Each fixed front wheel of a mobile lift table runs in a fork, and this part is the fork's outer side; with two wheels a table, 4,000 are needed a year. From the axle and the wheel's middle plane, the 12 mm axle pin passes through a wheel sleeve that ends 24 mm out, and the fork hangs from the end of an 80 x 40 mm cross beam, a tube with 6 mm walls, cut off 25 mm out, whose underside is 67.5 mm and top 107.5 mm above the axle, just under a rail. A toe guard 30 mm high loops round the fork with its inside face 30 mm out and its middle 27.5 mm below the axle; on uneven concrete one wheel may carry 237 kg, and door strips are up to 10 mm high.

The plate hangs the axle from the beam's end and gives the toe guard something to fix to. A plain rectangle does this, laser-cut from 5 mm S355.

- **Thickness:** the plate lies against the beam's end, 25 mm out, and its outer face meets the guard at 30 mm. That leaves 1 mm beside the wheel sleeve for weld errors.
- **Height:** 135 mm. The top covers the full 40 mm of the beam's end, to give weld length up both sides. The foot stops at the guard's mid-height, 35 mm above the floor, and overlaps the guard by 15 mm.
- **Width:** 70 mm. The beam's side walls start 80 / 2 - 6 = 34 mm from its middle and the plate's edges stand at 35 mm, so the edges lap the walls by 1 mm and leave 5 mm on each side for the weld bead. With a plate 64 mm wide the edges would stand at 32 mm, and each side weld would have to bridge a 2 mm gap over the open tube.

Half the wheel load is 237 x 9.81 / 2 = 1,160 N, and the pin bears with only 1,160 / (12 x 5) = 19 MPa. Strength under straight load therefore doesn't decide the size.

The axle hole is reamed after welding, in line with the other side of the fork, so the pin runs true.

CAD program (build123d, mm):

```python
"""Outer fork plate."""

from build123d import *

PLATE = 5
SMALL_PIN = 12
BASE_Z = 170
WHEEL_D = 125
FORK_W = 70  # the edges lap the beam's side walls, which start 34 from its middle
FORK_FOOT = 35


def outline(*points, radius=0):
    with BuildSketch() as sketch:
        Polygon(*points, align=None)
        if radius:
            fillet(sketch.vertices(), radius)
    return sketch.sketch


def plate(shape, thickness, holes=()):
    """A flat piece about its middle plane; holes are (x, y, diameter)."""
    with BuildPart() as piece:
        with BuildSketch():
            add(shape)
            for x, y, d in holes:
                with Locations((x, y)):
                    Circle(d / 2, mode=Mode.SUBTRACT)
        extrude(amount=thickness / 2, both=True)
    return piece.part


top = BASE_Z

low, high, x = FORK_FOOT - WHEEL_D / 2, top - WHEEL_D / 2, FORK_W / 2

result = plate(outline((-x, low), (x, low), (x, high), (-x, high), radius=2), PLATE, [(0, 0, SMALL_PIN)])
```
